The surround is a mower's outer body from the nose to x = 163. x runs to the tail from mid wheelbase, z from the ground; both sides are alike.

It screws down to the chassis at z = 206: (−190, ±131), (−55, ±134), (52, ±134). Side guards hang below it at z = 136, on screws at (±69, ±228). The top shell meets it along a seam at z = 222 at the nose, 241 at x = −172, 210 from −72 to 96, and 246 at 160; it is also screwed at (−20, ±196). It stands on chassis posts 14 mm thick: at (−304, ±88) its bosses, 9 mm thick, reach down through the surround's roof to posts that end at z = 218; at (−116, ±131) and (133, ±132) the posts themselves rise through it, to z = 235 and 244.

In front a camera housing needs y = ±66, z = 187 to 231, and the charging socket y = ±38, z = 127 to 156. The camera itself is screwed against a wall at x = −307, at y = ±16, z = 207; its lead passes through at y = 0, z = 214. The wheels are 200 mm across, with axles at x = ±232.5, z = 100; the front ones turn outboard of y = 174, the rear ones outboard of y = 177. Each flank holds a reflector 112 × 14 at z = 189, on 3 mm pegs 42 apart.

A hand lifts each side with 120 N at x = 0, z = 156. Air must pass through. 20,000 a year.

This shell gets knocked and lifted, so I choose PP, which bends before it cracks. It is one moulding with 3 mm walls.

In plan it stays within 152 mm of the centre line at the nose, clear of the front wheels, then swells to 251 between the axles, where guards and grips need the width. The walls lean in toward the top for the mould.

The lift comes in at the upper edge of an opening, 100 mm wide and up to z = 156, with a back wall behind the fingers. A scoop on the outside would thin that edge to 0.7 mm, which would cut into the fingers, so the edge keeps its 3 mm and its corners are rounded by 1 mm. It leaves through the chassis screws. The two nearest take about 60 N each in plain pull, but the prying is far greater, as the grip stands about 115 mm outboard of them: 120 × 0.115 = 13.8 N m. On their feet, 13.5 mm wide, that alone would mean 6900 / 6.75 = about 1000 N a screw, or some 38 MPa under a 7.4 mm head, where PP yields at about 30. So the top shell, which lies on both flanks and is screwed to them, has to carry this moment across the mower. Nobody may lift by the grips while it is off, and a lift of the whole mower must still show that the screws hold. The front pair sits at the foot of wells 30 mm deep, whose walls stiffen the shell; the other four screws lie within 2 mm of the surface. A driver reaches all six from above before the top shell goes on.

Each flank has three slots in front and five behind, 4.2 mm high; slides in the mould form them. The reflector lies in a shallow recess with three holes for its pegs. The middle of the roof is left open, because the top shell covers it.

CAD program (CadQuery, mm):

```python
"""Surround."""

import math
import cadquery as cq

WALL = 3
DRAFT = 1
SLIGHT = 0.7  # draft of ribs, bosses and cores
CLEAR = 4.5
SMALL_CLEAR = 3.4
FLANK = [(-165, 157, 24), (-122, 192, 14), (-92, 251, 30), (102, 251, 22), (133, 152, 14), (215, 122, 5)]
SURROUND_LEVELS = [  # height, nose, how far the flank has leant in
    (112, [(-384, 0, 60), (-369, 150, 55), (-270, 152, 20)], 0),
    (183, [(-370, 0, 56), (-355, 140, 50), (-265, 146, 20)], 1.3),
    (227, [(-329, 0, 50), (-320, 117, 34), (-255, 135, 20)], 3),
    (262, [(-328, 0, 50), (-319, 116, 34), (-255, 134, 20)], 3.7),
]
SURROUND_END = 163
NOSE_X, NOSE_Z, SILL_Z = -378.6, 120, 136
SILL = [(-420, NOSE_Z, 0), (-299, NOSE_Z, 0), (-297, 156, 14), (-250, 167, 15), (-150, 168, 16), (-126, SILL_Z, 0), (260, SILL_Z, 0)]
WAIST = [(-420, 212, 0), (-172, 241, 25), (-72, 209.5, 20), (96, 211.5, 12), (160, 246, 6), (186, 270, 0), (260, 270, 0)]  # seam under the top shell
ROOF_WINDOW = [(-290, 58, 8), (-235, 110, 8), (-150, 110, 4), (-135, 142, 6), (-98, 142, 6), (-88, 124, 4), (112, 124, 4), (119, 143, 5), (130, 141.5, 3), (142, 137, 3), (150, 124, 4), (240, 105, 0)]
GRIP_X, GRIP_Y, GRIP_Z, GRIP_TOP = 50, 226, 117, 156
GRIP_LEAN = 0.022  # how far the flank leans in there, per mm of height
GRIP_EDGE = [(246.74, 1.5), (247, 0.5), (247.37, 0.13), (247.87, 0), (249.03, 0.05), (249.53, 0.18), (249.9, 0.55), (250.17, 1.55)]  # out through the wall: y at GRIP_TOP, and how far the opening has widened; rounds both corners by 1
VENTS = [((-146, 173), (-80, 244), (-0.72, 0.69), (192, 199, 206)), ((104, 228), (127, 170), (0.93, 0.36), (179, 186, 193, 200, 207))]  # ends, facing, heights
VENT_SLOT = 4.2
REFLECTOR, REFLECTOR_Y = (112, 14, 189), 247.8  # length, height, level
REFLECTOR_PEGS = (-42, 0, 42)
PEG_D = 3
SOCKET_Y, SOCKET_Z = 38, (127, 156)
BROW = (-348, 90, 0.6)  # the sunk panel round the camera pod: front, half width, depth
POD_X = (-368, -307.5)
POD_SECTION = [[(53, 188, 7), (65, 210, 8), (53, 225, 6)], [(53.8, 187.2, 7), (65.9, 210, 8), (53.8, 231, 6)]]
LENS_Z = 207
CAMERA_SCREW_Y = 16
GUARD_SCREWS = [(-69, 228), (69, 228)]
RIM_Z = 206


def both(points):
    """The points and their images on the other side of the mower."""
    return [(x, side * y, *rest) for side in (-1, 1) for x, y, *rest in points]


TOP_SCREWS = both([(-304, 88, 218), (-116, 131, 235), (133, 132, 244)])  # x, y, height of the post
WING_SCREWS = both([(-20, 196)])
SURROUND_SCREWS = both([(-190, 131), (-55, 134), (52, 134)])


def tan(degrees):
    return math.tan(math.radians(degrees))


def whole(half):
    """A half plan, from nose to tail, closed by its mirror image."""
    return [*half, *[(x, -y, cut) for x, y, cut in reversed(half) if y]]


def outline(corners, z, inset=0.0):
    """A closed outline through corners (x, y, rounding), moved inward by inset; z is a height or a function of x."""
    flat = [cq.Vector(x, y, 0) for x, y, _ in corners]
    sense = math.copysign(1, sum(a.cross(b).z for a, b in zip(flat, flat[1:] + flat[:1])))
    points, cuts = [], []
    for k, corner in enumerate(flat):
        before, after = (corner - flat[k - 1]).normalized(), (flat[(k + 1) % len(flat)] - corner).normalized()
        fold = 1 + before.dot(after)
        moved = corner + cq.Vector(0, 0, sense).cross(before + after) * (inset / fold)
        points.append(cq.Vector(moved.x, moved.y, z(moved.x) if callable(z) else z))
        cuts.append(corners[k][2] and max(corners[k][2] - inset * sense * before.cross(after).z / fold, 0.5))
    edges, ends = [], []
    for k, point in enumerate(points):
        legs = [(points[j] - point, cuts[j]) for j in (k - 1, (k + 1) % len(points))]
        ends.append([point + leg.normalized() * (cuts[k] * min(1, 0.96 * leg.Length / (cuts[k] + other or 1))) for leg, other in legs])
    for k, point in enumerate(points):
        if cuts[k]:
            edges.append(cq.Edge.makeBezier([ends[k][0], point, ends[k][1]]))
        edges.append(cq.Edge.makeLine(ends[k][1], ends[(k + 1) % len(points)][0]))
    return cq.Wire.assembleEdges(edges)


def skin(*outlines):
    return cq.Solid.makeLoft(list(outlines), True)


def prism(corners, z0, z1, draft=DRAFT, inset=0.0):
    """The outline at z0, narrowing toward z1 by the draft (widening, if that is negative)."""
    return skin(outline(corners, z0, inset), outline(corners, z1, inset + abs(z1 - z0) * tan(draft)))


def oblong(x0, x1, y0, y1, cut=0):
    return [(x0, y0, cut), (x1, y0, cut), (x1, y1, cut), (x0, y1, cut)]


def pad(x0, x1, y0, y1, z0, z1, draft=SLIGHT, cut=0):
    return prism(oblong(x0, x1, y0, y1, cut), z0, z1, draft)


def rib(a, b, root, tip, thickness=2.0):
    """A drafted rib from a to b in plan; the thickness is that at its tip."""
    a, b = cq.Vector(*a), cq.Vector(*b)
    across = cq.Vector(0, 0, 1).cross(b - a).normalized() * (thickness / 2)
    corners = [a - across, b - across, b + across, a + across]
    return prism([(c.x, c.y, 0) for c in corners], tip, root, -SLIGHT)


def peg(at, z0, z1, d, draft=-SLIGHT):
    """A round of diameter d at z0, which narrows toward z1 by the draft: as it stands, a boss from its tip to its root."""
    base, way = cq.Vector(at[0], at[1], z0), cq.Vector(0, 0, z1 - z0)
    if not draft:
        return cq.Solid.makeCylinder(d / 2, abs(z1 - z0), base, way)
    return cq.Solid.makeCone(d / 2, d / 2 - abs(z1 - z0) * tan(draft), abs(z1 - z0), base, way)


def bore(at, z0, z1, d):
    return peg(at, z0, z1, d, 0)


def screw_well(at, floor, mouth):
    """A clearance hole through a floor of one wall, and the well that a driver reaches it by."""
    way = math.copysign(1, mouth - floor)
    seat = floor + way * WALL
    return (
        cq.Workplane("XZ", origin=(at[0], at[1], 0))
        .polyline([(0, floor - way), (CLEAR / 2, floor - way), (CLEAR / 2, seat), (4.5, seat), (4.5 + abs(mouth - seat) * tan(SLIGHT), mouth), (0, mouth)])
        .close()
        .revolve(360, (0, 0), (0, 1))
        .val()
    )


def under(profile, lift=0.0, reach=330, floor=20):
    """All that lies under a side profile of (x, z, rounding), right across the mower."""
    corners = [(x, z + lift, cut) for x, z, cut in profile] + [(profile[-1][0], floor, 0), (profile[0][0], floor, 0)]
    section = outline(corners, 0).moved(cq.Plane.named("XZ", (0, reach, 0)).location)
    return cq.Solid.extrudeLinear(section, [], cq.Vector(0, -2 * reach, 0))


def sides(solid):
    return [solid, solid.mirror("XZ")]


def across(half):
    """A half section (y, z, rounding) closed by its mirror image."""
    return [*half, *[(-y, z, cut) for y, z, cut in reversed(half)]]


ALONG_X = cq.Plane.named("YZ").location  # takes (y, z) in plan and x as the height
ALONG_Y = cq.Plane.named("ZX").location  # takes (z, x) in plan and y as the height


def surround_walls(inset):
    flank = lambda lean: [(x + math.copysign(lean, -x), y - lean * 1.2, cut) for x, y, cut in FLANK]
    return skin(*[outline(whole(nose + flank(lean)), z - inset * 0.3 * (z == 183), inset * (1.35 if z > 183 else 1.05)) for z, nose, lean in SURROUND_LEVELS])


def surround_form(inset):
    return surround_walls(inset).intersect(under(WAIST, -inset)).clean()


def pod_pocket():
    return prism(across(POD_SECTION[1]), POD_X[1] + 0.5, -420, -SLIGHT, -0.3).moved(ALONG_X)


def surround_end():
    return pad(SURROUND_END, 300, -200, 200, SILL_Z - 1, 280, -DRAFT)


def socket_window():
    return pad(-SOCKET_Y, SOCKET_Y, *SOCKET_Z, -366, -420, -DRAFT, 2).moved(ALONG_X)


def vent_cutter(a, b, facing, z0, z1, depth=(-14, 22)):
    """A wedge through the wall between a and b, which opens toward the outside."""
    walls = []
    for out in depth:
        spread = out * tan(2.5)
        ends = [cq.Vector(*p) + cq.Vector(way * spread, out / facing[1]) for p, way in ((a, -1), (b, 1))]
        corners = ((ends[0], z0 - spread), (ends[1], z0 - spread), (ends[1], z1 + spread), (ends[0], z1 + spread))
        walls.append(cq.Wire.makePolygon([cq.Vector(p.x, p.y, z) for p, z in corners], close=True))
    return skin(*walls)


def surround_wells():
    """Where screws go down through the surround: place and floor."""
    return [(p, RIM_Z) for p in SURROUND_SCREWS] + [(p, SILL_Z) for p in both(GUARD_SCREWS)]


def camera_holes():
    """For the camera's screws and its lead."""
    holes = [bore((y, LENS_Z), -310, -300, SMALL_CLEAR) for y in (-CAMERA_SCREW_Y, CAMERA_SCREW_Y)] + [bore((0, LENS_Z + 7), -310, -300, 9)]
    return [hole.moved(ALONG_X) for hole in holes]


grip = lambda y, more: outline([(100, -GRIP_X, 0), (GRIP_TOP, -GRIP_X, 9), (GRIP_TOP, GRIP_X, 9), (100, GRIP_X, 0)], lambda up: y - (up - GRIP_TOP) * GRIP_LEAN, -more)
length, tall, z = REFLECTOR
wells = surround_wells()
room = surround_form(WALL).cut(
    *sides(rib((-GRIP_X + 1, GRIP_Y - 1.8), (GRIP_X - 1, GRIP_Y - 1.8), 215, GRIP_Z + 0.5, 1.4)),  # back of the hand grip
    rib((POD_X[1] + 2, -50), (POD_X[1] + 2, 50), 230, LENS_Z - 10, 2.6),  # carries the camera
    *[peg(p, floor, 245, 13.5) for p, floor in wells],
).clean()
shell = surround_form(0).cut(room).clean()
shell = shell.cut(
    under(SILL).cut(*sides(pad(-GRIP_X - 5, GRIP_X + 5, GRIP_Y - 8, GRIP_Y + 4, 100, 150))).clean(),
    surround_end(),
    prism(whole(ROOF_WINDOW), 200, 280, -DRAFT),
    pad(-400, NOSE_X, -100, 100, 100, 150, 0),  # land for the gate
    socket_window(),
    pod_pocket(),
    pad(BROW[0], -300, -BROW[1], BROW[1], 195, 240, -3, 8).cut(surround_walls(BROW[2])).clean(),
    *[s for a, b, facing, levels in VENTS for h in levels for s in sides(vent_cutter(a, b, facing, h - VENT_SLOT / 2, h + VENT_SLOT / 2))],
    *sides(skin(*[grip(y, more) for y, more in GRIP_EDGE]).moved(ALONG_Y)),
    *sides(pad(z - tall / 2 - 0.2, z + tall / 2 + 0.2, -length / 2 - 0.2, length / 2 + 0.2, REFLECTOR_Y, 252, -2).moved(ALONG_Y)),
    # screw holes
    *camera_holes(),
    *[s for x in REFLECTOR_PEGS for s in sides(bore((z, x), 240, 250, PEG_D + 0.3).moved(ALONG_Y))],
    *[screw_well(p, floor, 250) for p, floor in wells],
    *[bore(p, 200, 220, CLEAR) for p in WING_SCREWS],
    *[bore((x, y), 215, 235, 16) for x, y, _ in TOP_SCREWS if x < -200],
).clean()

result = cq.Workplane(obj=shell)
```
